- Brings a micro servo's torque to the horn and turns its angle sensor.
- Datum: shaft axis, z = 0 at the lower face of the driven teeth; mm.
- Driver at 6.18: hardened steel, 10 teeth, module 0.3, shift +0.45, z up to 2.95. Reduction 3.1. Housing wall at radius 5.09.
- Bush: sintered iron, bore 4, outside 6, z 3.05 to 5.05. It also stops pulls on the shaft.
- Sensor: shaft end at z 3.0, which takes pushes and guides the lower end. Round it a nylon coupling 2.55 across flats, with a round nose of 2.53 from z 2.2 to 3.0.
- Housing ends at z 6.2, bore 4.1.
- Horn: 20-tooth spline, 3.95 over crests, 3.45 at roots, tip at z 9.05; M2 screw.
- 0.226 N m stalled, 0.075 N m steady, 100 rpm.
- 200,000 a year.

Wheel and shaft are one piece, because a joint would have to carry the full torque beside a hollow core. Phosphor bronze is cold-headed to shape, which also hardens it, then turned, tapped, broached and hobbed.

The wheel has 31 teeth, 2.8 mm wide. I estimate that a stall passes the bronze's yield at the flanks and beds them in, while steady work stays below it. A hub face 5.6 mm across and 0.1 mm high meets the bush on a pull, so the teeth don't. The journal is 3.98 mm.

From below, a hexagon socket 2.5 mm across flats grips the coupling. Its round pilot runs on to 3.0 mm, which leaves room for the broach's chips, and its floor rests on the sensor's shaft. The horn screw's drilling stops 1.35 mm above. A 3.55 mm neck lets the spline's grooves run out. At the spline's roots, round the M2 hole, the shear stress is 16 x 226 x 3.45 / (π x (3.45⁴ - 2⁴)) = 32 MPa.

The model, in CadQuery:

```python
"""Output shaft. Wheel, journal and spline in one piece."""

import math
import cadquery as cq

FLOOR_T = 0.8
LEAD_IN = 0.15
WIRE_D = 1.15
BOARD_T = 0.8
MOTOR_L = 12
DECK_T = 0.8
PAD_H = 0.15
BOARD_Z = FLOOR_T + WIRE_D
MOTOR_Z = BOARD_Z + BOARD_T + MOTOR_L
DECK_Z = MOTOR_Z + DECK_T
PRESSURE_ANGLE, ROOT_FILLET = 20, 0.3
OUT_WHEEL = dict(module=0.3, count=31, shift=-0.45, addendum=1.15, dedendum=1.25)  # the finest hob is module 0.3
WHEEL_1_T, WHEEL_2_T, WHEEL_3_T, OUT_WHEEL_T, WHEEL_GAP = 0.7, 0.8, 1.3, 2.8, 0.3
END_PLAY = 0.15
RUNNING_PLAY = 0.02  # the middle of H7/f7 at these sizes
GEAR_1_Z = DECK_Z + PAD_H
GEAR_2_Z = GEAR_1_Z + WHEEL_1_T + WHEEL_GAP
GEAR_3_Z = GEAR_2_Z + WHEEL_2_T + WHEEL_GAP
OUT_Z = GEAR_3_Z + WHEEL_3_T + WHEEL_GAP
SPLINE_D, SPLINE_ROOT_D, SPLINE_TEETH, SPLINE_TIP_ANGLE, SPLINE_FOOT_ANGLE = 3.95, 3.45, 20, 6, 16
TIP_Z, SPLINE_L, NECK_D, SPLINE_CHAMFER = 28.45, 2.6, 3.55, 0.25
HORN_SCREW_D, HORN_THREAD_L, HORN_DRILL_D, HORN_DRILL_L, HORN_SINK_D = 2, 4, 1.6, 4.7, 2.4
BUSH_BORE = 4
BUSH_H = 2
HUB_D, HUB_H = 5.6, 0.1  # the face that takes a pull on the horn to the bush
JOURNAL_D = BUSH_BORE - RUNNING_PLAY
BUSH_Z = OUT_Z + OUT_WHEEL_T + HUB_H + END_PLAY
SOCKET_AF = 2.5
SOCKET_DEPTH = 3.0
CHIP_ROOM = 0.8
SHAFT_L, JOURNAL_END = TIP_Z - OUT_Z, BUSH_Z + BUSH_H - OUT_Z
FLUTE_END = JOURNAL_END + 0.5  # the spline's grooves run out in the neck


def polar(r, degrees):
    return r * math.cos(math.radians(degrees)), r * math.sin(math.radians(degrees))


def gear_outline(first_tooth, module, count, shift, addendum, dedendum):
    """Involute teeth with rounded roots, the middle of one at the angle first_tooth."""
    alpha, step = math.radians(PRESSURE_ANGLE), 360 / count
    pitch = module * count / 2
    base, root, tip = pitch * math.cos(alpha), pitch + module * (shift - dedendum), pitch + module * (shift + addendum)
    thickness = module * (math.pi / 2 + 2 * shift * math.tan(alpha))

    def half_gap(r):
        roll = math.acos(base / max(r, base))
        return step / 2 - math.degrees(thickness / (2 * pitch) + math.tan(alpha) - alpha - math.tan(roll) + roll)

    # The root fillet touches the root circle at the angle root_a and the radial foot of the flank at the radius foot
    fillet = ROOT_FILLET * module
    foot = math.sqrt((root + fillet) ** 2 - fillet**2)
    foot_a = half_gap(foot)
    root_a = foot_a - math.degrees(math.asin(fillet / (root + fillet)))
    (cx, cy), (dx, dy) = polar(root + fillet, root_a), polar(fillet, (root_a + foot_a + 270) / 2)
    mid, mid_a = math.hypot(cx + dx, cy + dy), math.degrees(math.atan2(cy + dy, cx + dx))

    radii = [foot + (tip - foot) * k / 6 for k in range(7)]
    start = first_tooth + step / 2
    outline = cq.Workplane("XY").moveTo(*polar(tip, start - half_gap(tip)))
    for k in range(count):
        a = start + k * step
        outline = (
            outline.spline([polar(r, a - half_gap(r)) for r in radii[-2::-1]], includeCurrent=True)
            .threePointArc(polar(mid, a - mid_a), polar(root, a - root_a))
            .threePointArc(polar(root, a), polar(root, a + root_a))
            .threePointArc(polar(mid, a + mid_a), polar(foot, a + foot_a))
            .spline([polar(r, a + half_gap(r)) for r in radii[1:]], includeCurrent=True)
            .threePointArc(polar(tip, a + step / 2), polar(tip, a + step - half_gap(tip)))
        )
    return outline.close()


def serration(crest_d, root_d, teeth):
    """The corners of a straight serration with the servo spline's form of tooth."""
    tooth = ((root_d, -SPLINE_FOOT_ANGLE), (crest_d, -SPLINE_TIP_ANGLE), (crest_d, SPLINE_TIP_ANGLE), (root_d, SPLINE_FOOT_ANGLE))
    return [polar(d / 2, (k * 360 + a / 2 * SPLINE_TEETH) / teeth) for k in range(teeth) for d, a in tooth]


def spline_points():
    return serration(SPLINE_D, SPLINE_ROOT_D, SPLINE_TEETH)


def shaft_profile():
    """The turned outline of the output shaft as (radius, z), from its tip down to the top of its wheel."""
    crest, neck, journal, c = SPLINE_D / 2, NECK_D / 2, JOURNAL_D / 2, SPLINE_CHAMFER
    neck_top, hub_z = SHAFT_L - SPLINE_L, OUT_WHEEL_T + HUB_H
    return [
        (crest - c, SHAFT_L), (crest, SHAFT_L - c), (crest, neck_top + crest - neck), (neck, neck_top), (neck, JOURNAL_END + journal - neck),
        (journal, JOURNAL_END), (journal, hub_z), (HUB_D / 2, hub_z), (HUB_D / 2 + HUB_H, OUT_WHEEL_T),
    ]


shaft = (
    cq.Workplane("XZ")
    .polyline([(0, OUT_WHEEL_T), *shaft_profile()[::-1], (0, SHAFT_L)])
    .close()
    .revolve(360, (0, 0), (0, 1))
)
flutes = (
    cq.Workplane("XY", origin=(0, 0, FLUTE_END))
    .circle(SPLINE_D)
    .polyline(spline_points())
    .close()
    .extrude(SHAFT_L)
)
wheel = gear_outline(180 / OUT_WHEEL["count"], **OUT_WHEEL).extrude(OUT_WHEEL_T)
shaft = shaft.cut(flutes).union(wheel)

# Hexagon socket of the coupling; its pilot runs on to take the broach's chips, which are drilled out, and its floor stands on the sensor's shaft
pilot = cq.Workplane("XY").circle(SOCKET_AF / 2).extrude(SOCKET_DEPTH)
socket = cq.Workplane("XY").polygon(6, 2 * SOCKET_AF / math.sqrt(3)).extrude(SOCKET_DEPTH - CHIP_ROOM)
lead_in = cq.Workplane(obj=cq.Solid.makeCone(SOCKET_AF / 2 + LEAD_IN, SOCKET_AF / 2, LEAD_IN))
shaft = shaft.cut(pilot).cut(socket).cut(lead_in)

result = (
    shaft.faces(">Z")
    .workplane(origin=(0, 0, SHAFT_L))
    .hole(HORN_DRILL_D, HORN_DRILL_L)
    .faces(">Z")
    .workplane(origin=(0, 0, SHAFT_L))
    .cskHole(HORN_SCREW_D, HORN_SINK_D, 90, HORN_THREAD_L)
)
```
